This cover closes the chest of a small walking robot that often falls on its front. It also keeps the battery in place, and must come off forward by hand. Heights count from the shoulder axis, depths from the flat front frame that it meets.

- Two posts stand at x ±37, height 4.5. Each has an 8 mm shoulder at depth 7 and a 5 mm nose beyond. A clip pin crosses the nose 1.65 mm above the shoulder.
- The battery (115 g) is 29 wide, from height -39 to -2, and its front is at depth 19.5. Only its middle column of cells is so high: the two beside it end at height -7.4. In a fall at 100 g it presses forward with 113 N.
- Two hooks beside it reach depth 23, at x ±14 to 16, height -26 to -20 at their tips.
- Its plug stands 6 out at x 0, height 4, with a lead looping up to it.
- The head turns above height 19, the shoulders start at x ±57, and the hips move below -50.
- 2,000 a year.

A shell with sloping faces that takes knocks suits moulded ABS. The wall is 1.5 mm, which also fits the 1.65 mm between the posts' shoulders and pins. The sides have 2° of draft toward the rim, so it needs no slides, and the gate sits under the chin, out of sight.

The battery sets the depth. A raised middle band reaches 30 mm in front of the frame, and two lower wings sweep back from it to the sides, about 95 mm across. At each upper corner a scoop brings the wall down to the post, so the nose comes through a 5.3 mm hole and the pin is reached from outside.

Inside, one level rib and two upright ribs stop 0.5 mm in front of the battery. They miss the hooks, and their 20° lead-in guides the cowl over the pack. In a fall they meet it on roughly 88 mm²: 113 / 88 = 1.3 MPa.

CAD program (CadQuery, mm):

```python
"""Chest cowl. z is the height from the shoulder axis. The front is at -y and the frame's face at y = -17, so depth is -y - 17."""

import math
import cadquery as cq

SHEET = 1
WALL = 1.5
SERVO_H = 32
FACE = SERVO_H / 2  # from the shoulder axis to the inner faces of the frames
FRAME_Y = FACE + SHEET  # outer faces of the frames
FRAME_W = 92
BAND_PROFILE = [(-31, -45), (-47, -35), (-47, -5), (-28, 15)]
WING_PROFILE = [(-31, -41.5), (-43.5, -34), (-43.5, -5.5), (-26, 14)]  # beside the band
COWL_KNEE, COWL_X, COWL_SIDE, COWL_RISE = 21, 47, -33, 3.5  # wing root and tip, y at the tip, rise of the upper crease
COWL_EDGE, COWL_DRAFT = 2.5, 2
POST_X = 37
POST_Z = 4.5
NOSE_D = 5
SEAT_Y, SCOOP_W = -25.5, 13
CELL_D, CELL_L, PACK_Z = 10.5, 44.5, -18  # nine AAA cells (IEC HR03) lie fore and aft round the middle one
PACK_R, PACK_L = CELL_D / 2 + 0.1, CELL_L + 1  # over the sleeve, and over the tabs and end caps
WELL_DEPTH = 26  # the pack stands in a well that reaches so far behind the frame's face
TRAY_PLAY = 0.25
HOOK_T = 1.3
RIB_T, RIB_X, RIB_Y, RIB_PLAY, RIB_LEAD = 1, 11, -30.5, 0.5, 20  # in the cowl: room before the pack, and the angle of the lead-in


def cos(degrees):
    return math.cos(math.radians(degrees))


def tan(degrees):
    return math.tan(math.radians(degrees))


def facets(planes, inset, start):
    """The rounded solid behind these planes, each moved in by inset. It begins at x = start, and runs on past the frame."""
    rear = 5 - FRAME_Y
    body = cq.Workplane("XY", origin=(start + 60, rear - 25, PACK_Z)).box(120, 50, 100)
    for point, way in planes:
        outside = cq.Workplane(cq.Plane(origin=point, normal=way)).workplane(offset=-inset).rect(400, 400).extrude(200)
        body = body.cut(outside)
    return (
        body.edges()
        .filter(lambda e: e.Center().y < rear - 0.01 and e.Center().x > start + 0.01)
        .fillet(COWL_EDGE - inset)
    )


def cowl_body(inset):
    """The cowl's outside, or with inset its inside: two wings, the band, and a scoop for each post."""
    lean = tan(COWL_DRAFT)

    def run(profile, sweeps):
        points = [cq.Vector(COWL_KNEE, y, z) for y, z in profile]
        slopes = [(a, (b - a).cross(cq.Vector(*sweep)) * -1) for a, b, sweep in zip(points, points[1:], sweeps)]
        return [(points[0], (0, -lean, -1)), *slopes, (points[-1], (0, -lean, 1))]

    reach, back = COWL_X - COWL_KNEE, COWL_SIDE - WING_PROFILE[1][0]
    wing = run(WING_PROFILE, [(reach, back, 0), (reach, back, 0), (reach, back, COWL_RISE)]) + [((COWL_X, COWL_SIDE, 0), (1, -lean, 0))]
    band = run(BAND_PROFILE, [(1, 0, 0)] * 3) + [((k * (COWL_KNEE - 1), BAND_PROFILE[1][0], 0), (k, -4 * lean, 0)) for k in (1, -1)]
    corner_x, corner_z = POST_X - SCOOP_W / 2 - inset, POST_Z - SCOOP_W / 2 + 1 - inset
    scoop = (
        cq.Workplane("XZ", origin=(corner_x + 15, SEAT_Y + inset, corner_z + 15))
        .placeSketch(cq.Sketch().rect(30, 30).vertices().fillet(3 + inset))
        .extrude(20, taper=-5)
    )
    return (
        facets(wing, inset, COWL_KNEE - 5)
        .cut(scoop)
        .mirror("YZ", union=True)
        .union(facets(band, inset, -COWL_X))
    )


COLUMN_X, COLUMN_DROP = CELL_D * cos(30), CELL_D / 2  # the outer columns of cells nest against the middle one
PACK_X, PACK_FRONT = COLUMN_X + PACK_R, PACK_L - WELL_DEPTH  # half the pack's width, and how far it stands before the frame
HOOK_X = PACK_X + TRAY_PLAY

# room for the pack and its hooks
room_top = PACK_Z + CELL_D - COLUMN_DROP + PACK_R + RIB_PLAY
room = (
    cq.Workplane("ZX", origin=(0, -(FRAME_Y + PACK_FRONT + RIB_PLAY), room_top - 2 * CELL_D))
    .rect(4 * CELL_D, 2 * (HOOK_X + HOOK_T + RIB_PLAY))
    .extrude(PACK_FRONT, taper=-RIB_LEAD)
)

# they keep the pack in its well
ribs = (
    cq.Workplane("XZ", origin=(0, RIB_Y, PACK_Z))
    .rect(FRAME_W + 10, RIB_T)
    .extrude(25, taper=-0.5)
    .rarray(2 * RIB_X, 1, 2, 1)
    .rect(RIB_T, 70)
    .extrude(25, taper=-0.5)
    .cut(room)
)

behind = cq.Workplane("XZ", origin=(0, -FRAME_Y, 0)).rect(200, 200).extrude(-10)
cowl = (
    cowl_body(0)
    .cut(cowl_body(WALL).cut(ribs))
    .cut(behind)
    .copyWorkplane(cq.Workplane("XZ", origin=(0, SEAT_Y, POST_Z)))
    .pushPoints([(k * POST_X, 0) for k in (1, -1)])
    .hole(NOSE_D + 0.3, WALL + 0.1)
)

result = cowl
```
